- Carries the idler wheel of a belt drive, standing out from an aluminium web like a short axle.
- Datum: the web's front face. The web is 6 thick with an 8 mm hole; its rear is open to a screwdriver.
- The wheel has two ball bearings, 8 x 22 x 7, with a 4 mm spacer between their inner rings. The stack runs from 5 to 23 ahead of the web.
- Belt load: up to 420 N sideways, 14 ahead of the web.
- A carriage passes 27 ahead of the web.
- The pin stands still while the wheel turns at up to 440 rpm. It must come out for a bearing change.
- Indoors, dry. 900 a year.

An overhung axle is judged at its root. There the moment is 420 N x 14 mm = 5.9 N m. The root is an 8 mm spigot with an M5 thread inside, and if it took everything alone the stress would be about 138 MPa. Stainless 303 bears that, and turns freely from bar.

A 12 mm shoulder, 5 long, rests on the web and sets the first bearing's place. The 8 mm journal carries both bearings. A groove from 23.05 to 23.8 takes an E-clip just beyond the stack, so the wheel comes off without a press.

The spigot is 7.98 mm for an easy fit and ends 0.5 short of the web's rear face. An M5 screw and washer from behind then clamp the shoulder to the web instead of bottoming on the pin. The front end stops at 26, 1 mm clear of the carriage.

The model, in CadQuery:

```python
"""Idler pin. z = 0 is the middle of the wheel, 14 ahead of the web's front face, and z points away from the web."""

import cadquery as cq

PITCH = {3: 0.5, 4: 0.7, 5: 0.8, 6: 1.0, 8: 1.25, 12: 1.5}
WEB_TOP = -14
WEB_BACK = -20
IDLER_HALF = 9
BEARING = (8, 22, 7)


def tap(body, face, m, depth):
    """Blind threads, drilled two pitches deeper."""
    return (
        body.faces(face).workplane().hole(m, depth)
        .faces(face).workplane().hole(m - PITCH[m], depth + 2 * PITCH[m])
    )


def turned(outside):
    """Revolves a section given as (diameter, z), from the bottom up."""
    section = [(0, outside[0][1]), *((d / 2, z) for d, z in outside), (0, outside[-1][1])]
    return cq.Workplane("XZ").polyline(section).close().revolve(360, (0, 0), (0, 1))


PIN_FOOT, PIN_TOP, PIN_SHOULDER, PIN_THREAD, CLIP_GROOVE = WEB_BACK + 0.5, 12, 12, (5, 10), (6, IDLER_HALF + 0.05, IDLER_HALF + 0.8)
PIN_SPIGOT = [(7.2, PIN_FOOT), (7.98, PIN_FOOT + 0.4), (7.98, WEB_TOP), (PIN_SHOULDER, WEB_TOP)]
PIN_JOURNAL = [(PIN_SHOULDER, -IDLER_HALF), (BEARING[0], -IDLER_HALF), (BEARING[0], PIN_TOP - 0.5), (BEARING[0] - 1, PIN_TOP)]

groove = (
    cq.Workplane("XY")
    .workplane(offset=CLIP_GROOVE[1])
    .circle(9 / 2)
    .circle(CLIP_GROOVE[0] / 2)
    .extrude(CLIP_GROOVE[2] - CLIP_GROOVE[1])
)

pin = turned(PIN_SPIGOT + PIN_JOURNAL).cut(groove)
pin = tap(pin, "<Z", *PIN_THREAD)

result = pin
```
